One shaft works both halves of our transfer switch, turning 90° each way from the middle. Please design it.

Take z from the back of the rear frame plate. The rear bush has a 6 bore and a flange facing forward at z 3. The front bush has an 8 bore from z 35 to 40.5, with its flange facing back at z 35. Between the flanges sit two cams, a pinion and a star wheel. All must turn with the shaft; their hubs are 13 outside, and their bores will follow your section.

In front, a drum from z 54.8 to 65.4 is driven by two flats 6 apart and needs a seat at its back. A pointer turns freely on the front end and is kept by an M2.5 x 6 shoulder screw, which seats at z 68.

A hand key puts 4.2 N m in through the drum; stopping at 0 sends a blow of about 25 N m from pinion to cams. Dry air. 3,000 a year.

Four parts must turn with the shaft in a space 32 long. Bright hexagon bar drives them all without a key or pin, so only the ends need machining. At 8.5 across flats it is just large enough to turn the 7.95 front journal from it, and it leaves about 1.6 of wall in a 13 mm hub. Stock bar comes in 8 and 9, so 8.5 must be drawn to order: about 105 kg a year.

The hexagon runs from z 3.2 to 34.8. Its ends form the shoulders toward the bush flanges, with 0.2 of play at each. The journals are 5.95 and 7.95, 0.05 under their bores.

The flats are milled from z 54.8 to the front end. The step where they begin is the drum's seat. Taken as a round bar of 6, the flats see 16 x 4,200 / (π x 6³) = 99 N/mm² from the key, or 102 with the screw's hole. The blow passes through the hexagon: about 25,000 / (0.19 x 8.5³) = 214 N/mm². Drawn C45 carries both untreated.

The M2.5 thread is 7.5 deep for the 6 mm screw. The shaft is blackened.

The model, in OpenSCAD:

```openscad
// Spindle.

$fn = 96;

EDGE_BREAK = 0.3;  // at both ends of the shaft
FLOOR = 8;
FRAME_T = 2;
FRAME_GAP = 34;
FRAME_IN = FLOOR + FRAME_T;
FRAME_FRONT = FRAME_IN + FRAME_GAP;
HEXAGON = 8.5;
REAR_JOURNAL = 6;
FRONT_JOURNAL = 8;
SPINDLE_FLATS = 6;
SPINDLE_TOP = 76;
JOURNAL_PLAY = 0.05;
STACK_PLAY = 0.2;
BUSH_WALL = 1;
// the hexagon, between the flanges
STACK_FROM = FRAME_IN + BUSH_WALL + STACK_PLAY;
STACK_TO = FRAME_FRONT - BUSH_WALL - STACK_PLAY;
DRUM_LEVEL = 62.8;
SPINDLE_THREAD = 2.5;
SPINDLE_PITCH = 0.45;  // coarse pitch of ISO 261
SPINDLE_TAPPED = 7.5;

rear = STACK_FROM - FLOOR;
front = STACK_TO - FLOOR;
top = SPINDLE_TOP - FLOOR;
eps = 0.01;


// A round journal, its edge broken at z = 0.
module journal(d, length) {
    rotate_extrude()
        polygon([
            [0, 0],
            [d / 2 - EDGE_BREAK, 0],
            [d / 2, EDGE_BREAK],
            [d / 2, length],
            [0, length]
        ]);
}

module hexagon(across_flats) {
    circle(r = across_flats / 2 / cos(30), $fn = 6);
}

// A blind metric thread under the origin.
module tapped(d, pitch, depth) {
    core = d - pitch;
    drilled = depth + 3 * pitch;
    rotate_extrude()
        polygon([
            [0, eps],
            [d / 2 + 0.1, eps],
            [d / 2 + 0.1, 0],
            [d / 2, -0.1],
            [d / 2, -depth],
            [core / 2, -depth],
            [core / 2, -drilled],
            [0, -drilled - 0.18 * core]
        ]);
}


difference() {
    union() {
        journal(REAR_JOURNAL - JOURNAL_PLAY, rear + 1);
        translate([0, 0, rear])
            linear_extrude(front - rear)
                hexagon(HEXAGON);
        translate([0, 0, top])
            mirror([0, 0, 1])
                journal(FRONT_JOURNAL - JOURNAL_PLAY, top - front + 1);
    }

    // flats for the drum
    for (s = [1, -1])
        translate([s * (SPINDLE_FLATS / 2 + 2) - 2, -5, DRUM_LEVEL - FLOOR])
            cube([4, 10, top - (DRUM_LEVEL - FLOOR) + eps]);

    translate([0, 0, top])
        tapped(SPINDLE_THREAD, SPINDLE_PITCH, SPINDLE_TAPPED);
}
```
